A folding propeller's two blades swing between a hub and this upper plate. Datum: the plate's underside on the rotor axis, mm.
- Four steel bushes, 6.96 across, stand on a 36 circle, 90° apart, and reach 1 mm above the datum, the last 0.3 mm of it chamfered. Two opposite ones carry blades and the other two stop their swing.
- An M3 cap screw, head 5.5 across and 3 high, passes down through each bush and clamps the plate onto it.
- Acetal washers, 15 outside and 10.5 inside, bear on the underside round the blade bushes and hold the blades' pitch.
- Each blade pulls outward with about 690 N, shared between hub and plate.
- It spins at 5,700 rpm under load, in the open, and is taken off in the field to change blades.
- 12,000 a year.

Half of a blade's 690 N, 345 N, comes into this plate through the end of its bush. A seat 7 mm across and 1 mm deep takes it. Less the bush's chamfer that is 345 / (7 x 0.7) = 70 MPa, which 6061 aluminium bears easily and a moulding would creep under.

The cap is 54 mm across and 5 mm thick, with a turned crown that rounds its edge. Screw heads sink 2.5 mm, so only half a millimetre stands proud. That leaves 1.5 mm of metal between head and bush, which the screw holds in compression.

The rest is weight on a spinning part. From below I mill a round recess, 22 mm across, in the middle and four 10 mm pockets between the bushes, all 3.8 mm deep under a 1.2 mm roof. The pockets clear the washers. The recess runs half a millimetre under their inner edge, so they keep nearly all of their flat bearing. Being symmetrical, the cap goes back on in any of four positions.

The model, in build123d:

```python
"""Hub cap."""

import math
from build123d import *

CAP_D = 54
CAP_T = 5
HINGE_R, BUSH_D, BUSH_SEAT, CAP_SINK = 18, 7, 1, 2.5
BOTTOM = (Align.CENTER, Align.CENTER, Align.MIN)


def polar(radius, angle, start=(0, 0)):
    return start[0] + radius * math.cos(math.radians(angle)), start[1] + radius * math.sin(math.radians(angle))


def half_section(profile):
    """The face of (radius, z) corners that a round piece is revolved from; a corner with a third number is reached by an arc of that radius."""
    with BuildSketch(Plane.XZ, mode=Mode.PRIVATE) as sketch:
        with BuildLine():
            for a, b in zip(profile, profile[1:] + profile[:1]):
                RadiusArc(a[:2], b[:2], b[2]) if len(b) > 2 else Line(a[:2], b)
        make_face()
    return sketch.sketch


HUB_SCREWS = [polar(HINGE_R, 90 * k) for k in range(4)]
CAP_OUTSIDE = [(CAP_D / 2 - 0.3, 0), (CAP_D / 2, 0.3), (CAP_D / 2, 1.5), (CAP_D / 2 - 5, CAP_T, -6)]
CAP_RECESS = (22, 3.8)  # diameter, depth
CAP_POCKET_D, CAP_POCKETS = 10, [polar(17, 45 + 90 * k) for k in range(4)]  # they lighten it between the bushes
CAP_WELL, HUB_HOLE = 6.2, 3.2

d, depth = CAP_RECESS
with BuildPart() as cap:
    revolve(half_section([(0, depth), (d / 2, depth), (d / 2, 0), *CAP_OUTSIDE, (0, CAP_T)]))
    with Locations([(*at, CAP_T) for at in HUB_SCREWS]):
        CounterBoreHole(HUB_HOLE / 2, CAP_WELL / 2, CAP_SINK)
    with Locations(HUB_SCREWS):
        Cylinder(BUSH_D / 2, BUSH_SEAT, align=BOTTOM, mode=Mode.SUBTRACT)
    with Locations(CAP_POCKETS):
        Cylinder(CAP_POCKET_D / 2, depth, align=BOTTOM, mode=Mode.SUBTRACT)

result = cap.part
```
